A 7 mm cable runs along the top of a rover's forearm to the wrist and must be held clear of the tube.

- The forearm is a 45 mm aluminium tube with a 3 mm wall. One M3 thread is ready in its top; take that as the datum.
- The cable passes 44 mm above the tube's axis, about 13 mm from the thread toward the wrist. It must be free to slide as the arm moves.
- A snag may pull with 50 N along the tube.
- Sun and dust, up to 40 °C.
- One piece a year.

With a single screw, the foot has to do the steadying. It is a saddle hollowed to the tube's 22.5 mm radius, 22 mm wide and 26 mm long, so it can't twist round the screw. It is 5 mm thick at the crown under the screw.

A 12 mm thick plate rises from the saddle to a closed eye. The 16 mm hole lets the 7 mm cable slide and lean, and 4.5 mm of material surrounds it.

One small piece a year suits filament printing in PETG. It is printed with the eye lying flat, so each layer runs unbroken round the hole. A snag of 50 N acts 21.5 mm above the tube, about 1.1 Nm, which saddle and screw share.

The part in build123d (millimetres):

```python
"""Cable post. An eye on a saddle; z runs back along the forearm, away from the wrist, and y is up.
The origin lies on the tube's axis, 19 mm from the thread toward the wrist."""

from math import acos, atan2, cos, degrees, hypot, radians, sin
from build123d import *

TUBE_D = 45
POST_UP = 44
POST_EYE = 12
POST_T = 12
POST_SCREW = 19
CLEAR = {3: 3.4, 4: 4.5, 5: 5.5, 6: 6.6}
UP = (Align.CENTER, Align.CENTER, Align.MIN)
DOWN = (Align.CENTER, Align.CENTER, Align.MAX)


def polar(r, angle):
    return r * cos(radians(angle)), r * sin(radians(angle))


def belt(circles, plane=Plane.XY):
    """The outline that a belt takes round circles (x, y, r), given counter-clockwise; r = 0 is a corner."""
    runs = []
    for (x, y, r), (u, v, s) in zip(circles, [*circles[1:], circles[0]]):
        out = Vector(polar(1, degrees(atan2(v - y, u - x) - acos((r - s) / hypot(u - x, v - y)))))
        runs.append((Vector(x, y) + out * r, Vector(u, v) + out * s))
    with BuildSketch(plane) as sketch:
        with BuildLine():
            for (a, b), (c, _) in zip(runs, [*runs[1:], runs[0]]):
                Line(a, b)
                if (c - b).length > 1e-6:
                    TangentArc(b, c, tangent=b - a)
        make_face()
    return sketch.sketch


def pierce(face, spots, d, depth):
    """Holes that are cut or printed with the outline, into a face."""
    with Locations(*[face.location * Pos(*spot) for spot in spots]):
        Cylinder(d / 2, depth, align=DOWN, mode=Mode.SUBTRACT)


POST_FACE = Plane((0, TUBE_D / 2 + 5, POST_SCREW), (1, 0, 0), (0, 1, 0))

with BuildPart() as part:
    with BuildSketch():
        add(belt([(-POST_EYE, TUBE_D / 3, 0), (POST_EYE, TUBE_D / 3, 0), (0, POST_UP, POST_EYE + 0.5)]))
        with Locations((0, POST_UP)):
            Circle(POST_EYE - 4, mode=Mode.SUBTRACT)
    extrude(amount=POST_T)
    with Locations((0, TUBE_D / 3, 0)):
        Box(2 * POST_EYE - 2, POST_FACE.origin.Y - TUBE_D / 3, POST_SCREW + 7, align=(Align.CENTER, Align.MIN, Align.MIN))
    Cylinder(TUBE_D / 2, 2 * POST_SCREW, align=UP, mode=Mode.SUBTRACT)
    pierce(POST_FACE, [(0, 0)], CLEAR[3], 7)

result = part.part
```
